A blender for food powders empties through a 248 mm hole in the bottom of its trough, shut by a curved blade that slides between two plastic liners, and this seal fills the gap between trough and upper liner and presses the stack together. The gap is 4.1 mm high at the trough's outer radius of 539.5 mm; the blade's port, as large as the outlet, parks 300 mm from the outlet's centre along the trough, and powder must not spread between the liners from either opening. The upper liner reaches 138 mm to each side of the middle, a peg's 16 mm tip stands 470 mm from the outlet's centre on the parking side, the cylinder opens the blade with 989 N, and 30 seals are needed a year.

Two openings need a border: the outlet, and the blade's port where it parks, still full of powder. One piece does both. A ring surrounds the outlet, and a loop runs on from it round the parked port, so there is no joint to leak.

The strip is 12 mm wide. It begins 125 mm from each centre, 1 mm back from the opening's edge, and ends at 137 mm, just within the liner's 138 mm. At its far end it stops 437 mm from the outlet's centre, short of the peg.

Food-grade EPDM sponge, 6 mm thick, is squeezed to 4.1 mm, or by 31%. It is soft enough to follow the trough's curve and to keep friction low. Its push is estimated at 550 N, still to be tested; at a friction coefficient of 0.2 on both faces of the blade, that costs 220 N of the cylinder's 989 N.

It is cut from flat sheet, which needs no mould.

The part in FreeCAD (millimetres):

```python
"""Gate seal. At its free thickness. It presses seat (the upper liner), blade and track (the lower liner) together, round the outlet and round the blade's parked port.

Origin on the trough's axis, straight above the outlet's centre; z is up, y runs along the trough, and the port parks toward -y.
"""

from math import hypot, sqrt
import FreeCAD as App
import Part
from FreeCAD import Vector

SHEET = 3  # wall of the spout under the outlet
TROUGH_R, TROUGH_L = 533.5, 2743  # inside
WALL = 6
SHELL_R = TROUGH_R + WALL
SPOUT_D = 254
OUTLET_R = SPOUT_D / 2 - SHEET
LINER_T = 5
BLADE_T = 5
GATE_SEAL_T, GATE_SEAL_IN, GATE_SEAL_W = 6, 1, 12  # sponge behind the seat, squeezed by 30%
RAIL_W = 25
RAIL_T = 18
GATE_SHIM_T = 1  # changed at assembly to set the seal's squeeze, and taken out as the liners wear
STROKE = 300
PAN_R = hypot(SHELL_R + RAIL_T + GATE_SHIM_T, RAIL_W / 2)  # it bears on the shims' edges
BLADE_R = PAN_R - LINER_T - BLADE_T
SEAT_R = BLADE_R - LINER_T


def section(curves, depth):
    """The outline on the seat, carried along the seat's radii to the plane z = -depth."""
    edges = []
    for curve in curves:
        straight = isinstance(curve, Part.LineSegment)
        points = [
            Vector(depth * v.x / sqrt(SEAT_R**2 - v.x**2), v.y, -depth)
            for v in curve.discretize(2 if straight else 101)
        ]
        if straight:
            edges.append(Part.LineSegment(points[0], points[1]).toShape())
        else:
            spline = Part.BSplineCurve()
            spline.interpolate(points)
            edges.append(spline.toShape())
    return Part.Wire(edges)


def radial_prism(curves):
    """A solid through the seal's thickness, with its sides square to the seat."""
    return Part.makeLoft([section(curves, SEAT_R - 30), section(curves, SEAT_R + 5)], True, True)


inner, outer = OUTLET_R + GATE_SEAL_IN, OUTLET_R + GATE_SEAL_IN + GATE_SEAL_W

# outline, as seen from above
outline = [
    Part.Arc(Vector(outer, 0, 0), Vector(0, outer, 0), Vector(-outer, 0, 0)),
    Part.LineSegment(Vector(-outer, 0, 0), Vector(-outer, -STROKE, 0)),
    Part.Arc(Vector(-outer, -STROKE, 0), Vector(0, -STROKE - outer, 0), Vector(outer, -STROKE, 0)),
    Part.LineSegment(Vector(outer, -STROKE, 0), Vector(outer, 0, 0)),
]
outlet = [Part.Circle(Vector(0, 0, 0), Vector(0, 0, 1), inner)]

# parked port, with its two sharp corners rounded
r = 5
cx = inner - r
cy = -sqrt((outer + r) ** 2 - cx**2)
tx, ty = cx * outer / (outer + r), cy * outer / (outer + r)
to_corner = Vector(1 - cx / (outer + r), -cy / (outer + r), 0).normalize()
mx, my = cx + r * to_corner.x, cy + r * to_corner.y
port = [
    Part.LineSegment(Vector(inner, cy, 0), Vector(inner, -STROKE, 0)),
    Part.Arc(Vector(inner, -STROKE, 0), Vector(0, -STROKE - inner, 0), Vector(-inner, -STROKE, 0)),
    Part.LineSegment(Vector(-inner, -STROKE, 0), Vector(-inner, cy, 0)),
    Part.Arc(Vector(-inner, cy, 0), Vector(-mx, my, 0), Vector(-tx, ty, 0)),
    Part.Arc(Vector(-tx, ty, 0), Vector(0, -outer, 0), Vector(tx, ty, 0)),
    Part.Arc(Vector(tx, ty, 0), Vector(mx, my, 0), Vector(inner, cy, 0)),
]

# the sponge lies between the seat's radius and its own thickness inside it
start, along = Vector(0, -TROUGH_L / 2, 0), Vector(0, 1, 0)
seal = radial_prism(outline).common(Part.makeCylinder(SEAT_R, TROUGH_L, start, along))
seal = seal.cut(Part.makeCylinder(SEAT_R - GATE_SEAL_T, TROUGH_L, start, along))
seal = seal.cut(radial_prism(outlet))
seal = seal.cut(radial_prism(port))

result = seal
Part.show(result)
```
